Close the top of a glass electrode and lead its cable out. Take the top edge of the glass as z = 0.

The glass tube is 15.5 mm outside with a 1.2 mm wall. The electrode hangs in a spring clip, and your part's underside rests on that clip at z = -8. This sets the electrode's depth, so the distance matters. The clip supports it on one side only, from the glass out to 10 mm from the axis.

The cable is 4 mm thick. A crimped ring on it, 6 mm across and 4 long, must stop it from pulling out. A soft sleeve 4.8 mm across guards the cable where it leaves, and starts at z = 39. The cable's three cores, one of them soldered to a silver wire there, need about 20 mm of height above the glass.

A hand may tug the cable with 20 N. Acid splashes reach the part, and fingers hold it when the electrode is changed. Plan for 50 a year.

The distance from the glass edge to the underside sets the electrode's depth, so both faces are cut in one chucking from the wide end. PVC turns cleanly, stands acid splashes and can be glued to glass.

A 15.9 mm bore, 8 mm deep, takes the glass with room for glue. Glass tube of this size strays by about 0.2 mm either way, and a bore of 15.6 mm would be too tight for one of 15.7 mm by 0.1 mm, before any glue. In 15.9 mm the thickest glass has 0.1 mm for glue all round, and the thinnest 0.3 mm. The bore ends on a ledge that the glass edge meets. A tug of 20 N over that joint is 20 / (π x 15.5 x 8) = 0.05 N/mm². The outside is 19 mm, so the wall there is 1.55 mm thick. Less a chamfer of 0.3 mm on each edge, the underside is a flat ring 0.95 mm wide, and rests on the clip whichever way the cap is turned.

Above the ledge a 13 mm chamber, 22 mm high, holds the cores and the soldered joint. Its roof narrows as a cone to a 4.9 mm bore. The 6 mm crimp ring lodges in that cone and carries the tug, so the joints do not. The bore holds the soft sleeve over its first 10 mm.

Outside, the cap tapers from 19 to 8 mm over the last 22 mm and ends in a 1 mm radius. The whole is 57 mm long.

The part in OpenSCAD (millimetres):

```openscad
// Electrode cap. Its underside lies on z = 0, so the glass edge is at z = 8. The heights among the
// constants count from the electrode's tip, 104 below the glass edge.

$fn = 96;

MOUTH = 0.3;
GLUE_PLAY = 0.1;
GLASS_D = 15.5;
GLASS_PLAY = 0.4;  // the tube strays by 0.2 either way; the rest is room for glue
GLASS_TOP = 104;
HEAD_Z = 96;
HEAD_D = 19;
HEAD_CONE = 131;
HEAD_TOP = 153;
HEAD_TOP_D = 8;
HEAD_TOP_R = 1;
HEAD_ROOM_D = 13;
HEAD_ROOM_TOP = 126;
SLEEVE_D = 4.8;

seat = GLASS_TOP - HEAD_Z;
room = HEAD_ROOM_TOP - HEAD_Z;
cone = HEAD_CONE - HEAD_Z;
top = HEAD_TOP - HEAD_Z;
glass = (GLASS_D + GLASS_PLAY) / 2;
sleeve = (SLEEVE_D + GLUE_PLAY) / 2;

// The rounded top edge runs from square to the cone to straight up.
slope = atan((HEAD_D - HEAD_TOP_D) / 2 / (top - cone));
round_x = HEAD_TOP_D / 2 - HEAD_TOP_R * tan((90 - slope) / 2);
round_steps = 20;
top_round = [
    for (i = [0 : round_steps])
        let (a = slope + (90 - slope) * i / round_steps)
        [round_x + HEAD_TOP_R * cos(a), top - HEAD_TOP_R + HEAD_TOP_R * sin(a)]
];

rotate_extrude()
    polygon(concat(
        [
            [glass, MOUTH],
            [glass + MOUTH, 0],
            [HEAD_D / 2 - MOUTH, 0],
            [HEAD_D / 2, MOUTH],
            [HEAD_D / 2, cone]
        ],
        top_round,
        [
            [sleeve + MOUTH, top],
            [sleeve, top - MOUTH],
            [sleeve, room + 0.6 * (HEAD_ROOM_D / 2 - sleeve)],
            [HEAD_ROOM_D / 2, room],
            [HEAD_ROOM_D / 2, seat],
            [glass, seat]
        ]
    ));
```
